The only control on a pool cleaner is pressed with a wet thumb and must keep 3 m of chlorinated or salt water out of the dry space below. It sits in a round well of the control panel. From the well's floor, the deck is 2.5 mm up; the well is 26 mm wide and opens to 29.4 mm at the deck. A 12 mm hole passes through the floor, which is 1.5 mm thick, and a push switch waits on the hole's axis with its top 2.5 mm below the datum. Water pressure alone must never work the switch, and a finger should do so with less than 10 N. Sun falls on it all summer; 30,000 a year.

Seal, spring and key can be one piece of silicone, which keeps its softness in sun and pool water. It works as a grommet. A neck 12.6 mm across is squeezed in the 12 mm hole, and a barb 14 mm across grips under the floor. A bead 0.4 mm high is pressed onto the well's floor as a second seal, and water pressure only presses it harder.

The visible disc is 25 mm wide, but only its middle moves. A ring-shaped groove underneath leaves a 1.4 mm membrane round a 4 mm plunger, whose tip stops 0.4 mm above the switch. Three metres of water act on about 32 mm² there: 32 x 0.03 = 1 N. A finger needs an estimated 6 N, to be tested.

The piece is compression-moulded, and soft enough for its barb to strip out of a plain mould.

The model, in CadQuery:

```python
"""Button, upright on the hole's axis. The well's floor, from which the brief measures, lies at z = 208.5."""

import cadquery as cq

DECK_Z = 211
BUTTON_R = 12.5
WELL_Z, WELL_T, WELL_R = 208.5, 1.5, 6  # the floor under the button
PANEL_BOARD_Z, BOARD_T, SWITCH_H = 199.4, 1.6, 5  # for a 6 x 6 x 5 tactile switch
SWITCH_TOP = PANEL_BOARD_Z + BOARD_T + SWITCH_H


def make_button():
    """A grommet: its neck is squeezed in the panel, and barb and water press its bead onto the well's floor.
    Only the middle gives: 3 m of water push it with 1 N, and it takes 6 N to work the switch."""
    r, under, tip = BUTTON_R, WELL_Z - WELL_T, SWITCH_TOP + 0.4
    plunger = [(0, tip), (1.8, tip), (2, DECK_Z - 0.4), (WELL_R - 1.8, DECK_Z - 0.4), (WELL_R - 1.6, under - 1.6)]
    neck = [(WELL_R - 0.3, under - 1.6), (WELL_R + 1, under - 0.5), (WELL_R + 1, under), (WELL_R + 0.3, under), (WELL_R + 0.3, WELL_Z)]
    bead = [(WELL_R + 1, WELL_Z), (WELL_R + 1.4, WELL_Z - 0.4), (WELL_R + 2, WELL_Z - 0.4), (WELL_R + 2.4, WELL_Z)]
    cap = [(r + 0.2, WELL_Z), (r, DECK_Z + 0.5), (7.5, DECK_Z + 0.2), (6, DECK_Z + 1), (0, DECK_Z + 1)]
    return (
        cq.Workplane("XZ")
        .polyline([*plunger, *neck, *bead, *cap])
        .close()
        .revolve(360, (0, 0, 0), (0, 1, 0))
        .edges("%CIRCLE")
        .edges(cq.selectors.RadiusNthSelector(-2))  # the cap's upper rim
        .fillet(0.8)
        .faces(">Z")
        .edges("%CIRCLE")
        .fillet(1)
    )


result = make_button()
```
